A robot's track units are swivelled by gear. If one hits the ground, the gear must slip on its sleeve before teeth break.
- Pinion: module 2, 15 teeth, 20 degrees, profile shift +0.3, 16 mm wide, on a centre distance of 60 mm. The ratio is 3 to 1.
- Sleeve: carries two facing cones of 12 degrees to the axis, each 6 mm long and 72 mm across at its large end. The large ends lie 14 mm apart, one cone can slide, and a spring presses them together with 7,000 N.
- Slip torque: about 210 N m, at a friction of 0.09.
- Running in grease, inside a dry hull. Slipping is rare and short.
- 240 a year.

The part is a gear outside and a clutch lining inside. 42CrMo4, hardened, serves both. It is turned and hobbed, then hardened, and the cones are ground last so that they run true.

A ratio of 3 gives 45 teeth, with a shift of −0.3 to keep the 60 mm centres. At slip the teeth carry 210 / 0.045 = 4.7 kN. Over 14 mm of width that is about 420 MPa at the root (form factor 0.4), which hardened steel stands for a rare event.

The bore narrows from 72 mm at both faces. Each cone is cut 6.5 mm deep, half a millimetre more than its mate, so that the mates never bottom. At 12 degrees the cones let go again, as tan 12° = 0.21 is well above the friction. Between the cones' large ends and the tooth roots, 5.9 mm of rim remains.

The part in CadQuery (millimetres):

```python
"""Swivel gear."""

import math
import cadquery as cq

CLUTCH_FACE = 100
CLUTCH_D = 72
CLUTCH_ANGLE = 12
CLUTCH_CONE = 6
SWIVEL_GEAR_W = 14
GEAR_Z = CLUTCH_FACE - SWIVEL_GEAR_W
MODULE, TEETH, SHIFT, BACKLASH = 2, 45, -0.3, 0.12


def sin(degrees):
    return math.sin(math.radians(degrees))


def cos(degrees):
    return math.cos(math.radians(degrees))


def polar(radius, angle):
    return radius * cos(angle), radius * sin(angle)


def toothed(module, teeth, shift, backlash, z0, z1):
    """Involute teeth at 20 degrees, the first on +x."""
    pitch, tip = module * teeth / 2, module * (teeth + 2 + 2 * shift) / 2
    base, root = pitch * cos(20), tip - 2.25 * module
    thick = module * (math.pi / 2 + 2 * shift * sin(20) / cos(20)) - backlash

    def involute(radius):
        a = math.acos(min(base / radius, 1))
        return math.degrees(math.tan(a) - a)

    def half(radius):
        return math.degrees(thick / 2 / pitch) + involute(pitch) - involute(radius)

    foot, step = max(base, root + 0.4 * module), 360 / teeth
    middle = (foot + tip) / 2
    heel = half(foot) + math.degrees(0.14 * module / root)
    outline = cq.Workplane("XY", origin=(0, 0, z0)).moveTo(*polar(root, -heel))
    for k in range(teeth):
        angle = k * step
        outline = (
            outline
            .lineTo(*polar(foot, angle - half(foot)))
            .threePointArc(polar(middle, angle - half(middle)), polar(tip, angle - half(tip)))
            .threePointArc(polar(tip, angle), polar(tip, angle + half(tip)))
            .threePointArc(polar(middle, angle + half(middle)), polar(foot, angle + half(foot)))
            .lineTo(*polar(root, angle + heel))
        )
        if k < teeth - 1:
            outline = outline.lineTo(*polar(root, angle + step - heel))
    return outline.close().extrude(z1 - z0)


def cone_d(depth):
    """The clutch's diameter, so far in from a face of the gear."""
    return CLUTCH_D - 2 * depth * sin(CLUTCH_ANGLE) / cos(CLUTCH_ANGLE)


GEAR_SEATS = [
    (CLUTCH_D, CLUTCH_FACE),
    (cone_d(CLUTCH_CONE + 0.5), CLUTCH_FACE - CLUTCH_CONE - 0.5),
    (cone_d(CLUTCH_CONE + 0.5), GEAR_Z + CLUTCH_CONE + 0.5),
    (CLUTCH_D, GEAR_Z),
]

seats = (
    cq.Workplane("XZ")
    .polyline([(0, CLUTCH_FACE)] + [(d / 2, z) for d, z in GEAR_SEATS] + [(0, GEAR_Z)])
    .close()
    .revolve(360, (0, 0), (0, 1))
)

result = toothed(MODULE, TEETH, SHIFT, BACKLASH, GEAR_Z, GEAR_Z + SWIVEL_GEAR_W).cut(seats)
```
